All cables and air lines enter a robot's base through a steel plate of 114 × 122 mm with R5 corners. This part keeps coolant out between that plate and the milled rear face of the base, down to 1 m of water. The opening behind the plate is 94 × 102 mm with R10 corners and is full of nuts and wires, so nothing may hang into it. Measured from the centre, M4 screws at (±51, ±55) mm pass through steel rings, 6 mm across, which hold the plate 1 mm off the face. The cable connector's own four M4 screws also go through the plate, 51.5 mm to each side of the centre, 2 mm above it and 30 mm below, and end flush with the plate's inner face; the seal must close round these holes too. One is fitted to each of 4,000 arms a year.

Plate and opening leave a frame 10 mm wide, and the seal uses all of it: outside like the plate, inside like the opening, so no foam hangs among the wires. The full width also covers the holes of the connector's screws, and leaves 2.5 mm of foam between each of them and the opening.

The material is closed-cell nitrile foam, 1.5 thick. The steel rings stop the plate at 1.0, which squeezes it by a third however hard the screws are turned. Four screws are up to 110 mm apart, and a solid rubber sheet would bow the plate between them; foam needs far less force.

Each corner has a 6 mm hole for its ring. The hole leaves 3 mm of foam toward the nearest edges, and nearly 7 toward the opening, because the window's corners are rounded by 10. That is the side on which a leak past the screw would matter.

It is a flat shape with no fine detail, so a steel-rule die cuts it from sheet in one stroke.

The model, in OpenSCAD:

```openscad
// Connector gasket.

$fn = 96;

GASKET_FREE = 1.5;
GASKET_RING = 6;  // outer diameter; each cover screw clamps through a steel ring in the gasket, which sets the squeeze
PANEL_HALF = [57, 61];
SIDES = [1, -1];
PANEL_SCREWS = [for (a = SIDES, b = SIDES) [a * 51, b * 55]];

window = [47, 51];
land = 3.2;  // least width of gasket around each ring
eps = 0.01;

module centred(half, r) {
    offset(r = r)
        square([2 * (half.x - r), 2 * (half.y - r)], center = true);
}

module at_screws() {
    for (p = PANEL_SCREWS)
        translate(p)
            children();
}

difference() {
    linear_extrude(GASKET_FREE)
        centred(PANEL_HALF, 5);

    translate([0, 0, -eps])
        linear_extrude(GASKET_FREE + 2 * eps) {
            difference() {
                centred(window, 10);
                at_screws() circle(r = GASKET_RING / 2 + land);
            }
            at_screws() circle(d = GASKET_RING);
        }
}
```
